Sitters lean their shoulders on this member, which joins the two rear posts of a bench. Heights are from the floor; distances outward are from each post's inner face.

The posts stand 930 mm apart and are 90 mm wide and 70 mm deep. Each has a through mortise on its centreline, 18 mm thick, from 816 to 928 mm high. A wedge 17.8 mm thick is driven into the top of it from outside, ending 125 mm out. Its underside lies at 901 mm at the inner face and falls 1.5° outward. Two 10 mm pegs per end, at 835 and 871 mm, press a flat against the post's outer face; their axes slant 8° in plan, inward toward the rear, and their heads stand 16 mm in front of the mortise's front plane.

The back panel below ends at 786 mm and grows up to 6 mm. Load: 450 N backward at any point. Quantity: 40 a year, for heated rooms.

The panel's growth puts the underside at 796 mm, 10 mm above it. A height of 105 mm brings the top to 901 mm, level with the start of the wedge. At 45 mm thick, the rail sees 450 × 930 / 4 / 35,400 = 3 MPa.

It is oak, grain lengthwise, planed and routed. The long edges are rounded 8 mm for the sitters' backs.

Each tenon is 17.8 mm thick and 85 mm high at the shoulder, and bears on the mortise floor. Its top slopes down 1.5° to match the wedge, which presses it onto that floor. It runs 125 mm out, so 35 mm stands beyond the post. The 10 mm peg holes slant 8° and cut slightly inside the post's outer face, so the pegs bear on the post and not on the hole's inner side. At least 32 mm of wood lies between a hole's centre and the tenon's end. The ends have 2 mm chamfers, except along the sloping top.

The model, in OpenSCAD:

```openscad
// Top rail, its front toward -Y. Z = 0 is its underside, 796 mm from the floor; X = 0 is midway between the posts.

$fn = 96;

WIDTH = 1110;  // over the posts
REAR_W = 90;
TOP_T = 45;
TOP_H = 105;
TOP_R = 8;
PLAY = 0.2;
PROUD = 35;  // through tenons, outside the posts
TENON_CHAMFER = 2;
TOP_MORTISE = [18, 112];
TOP_TENON_UP = 20;  // the tenon ends level with its rail, and a wedge fills the rest
TOP_WEDGE = 1.5;
KEY_D = 10;  // pegs through the projecting tenons, their heads standing out in front
KEY_L = 50;
KEY_OUT = 16;
TOP_KEY_UPS = [39, 75];  // two in each top tenon, above the rail's underside
WEDGE = 8;  // a sloping flat faces the post, in a hole as slanted: the head has 2.2 of draw left, and a post shrinks 1.4
WEDGE_FROM = 1;
KEY_TIGHT = 0.05;  // they are driven dry until they wedge, and can be tapped up later
REAR_SPAN = WIDTH - 2 * REAR_W;
KEY_OFF = (KEY_D + KEY_TIGHT) / 2 * cos(WEDGE) + WEDGE_FROM * sin(WEDGE);  // from the flat to the middle of the head
TOP_TENON = [TOP_MORTISE[0], TOP_H - TOP_TENON_UP + PLAY];
TOP_TENON_L = REAR_W + PROUD;
eps = 0.01;

// A tenon along X at the right end of a rail. It bears on the floor of its mortise.
module tenon(size, up, start, length, lead) {
    width = size[0] - PLAY;
    height = size[1] - PLAY;
    translate([start - eps, -width / 2, up])
        hull() {
            cube([length - lead + eps, width, height]);
            translate([0, lead, lead])
                cube([length + eps, width - 2 * lead, height - 2 * lead]);
        }
}

// The holes for the right pegs of a rail with such tenons, their flats on the post's outer face.
module key_holes(size, ups) {
    for (z = ups)
        translate([WIDTH / 2 + KEY_OFF, -size[0] / 2 - KEY_OUT, z])
            rotate([-90, 0, WEDGE])
                cylinder(d = KEY_D, h = KEY_L);
}

// The height of a top tenon's sloping edge, x from its shoulder.
function wedge_seat(x) = -x * tan(TOP_WEDGE);

module wedge() {
    end = TOP_TENON_L + eps;
    translate([REAR_SPAN / 2, 0, TOP_H])
        rotate([90, 0, 0])
            linear_extrude(2 * TOP_T, center = true)
                polygon([[0, 0], [end, wedge_seat(end)], [end, eps], [0, eps]]);
}

module tenons() {
    for (side = [0, 1])
        mirror([side, 0, 0])
            difference() {
                tenon(TOP_TENON, TOP_TENON_UP, REAR_SPAN / 2, TOP_TENON_L, TENON_CHAMFER);
                wedge();
                key_holes(TOP_TENON, TOP_KEY_UPS);
            }
}

union() {
    rotate([90, 0, 90])
        linear_extrude(REAR_SPAN, center = true)
            translate([0, TOP_H / 2])
                offset(r = TOP_R)
                    offset(delta = -TOP_R)
                        square([TOP_T, TOP_H], center = true);
    tenons();
}
```
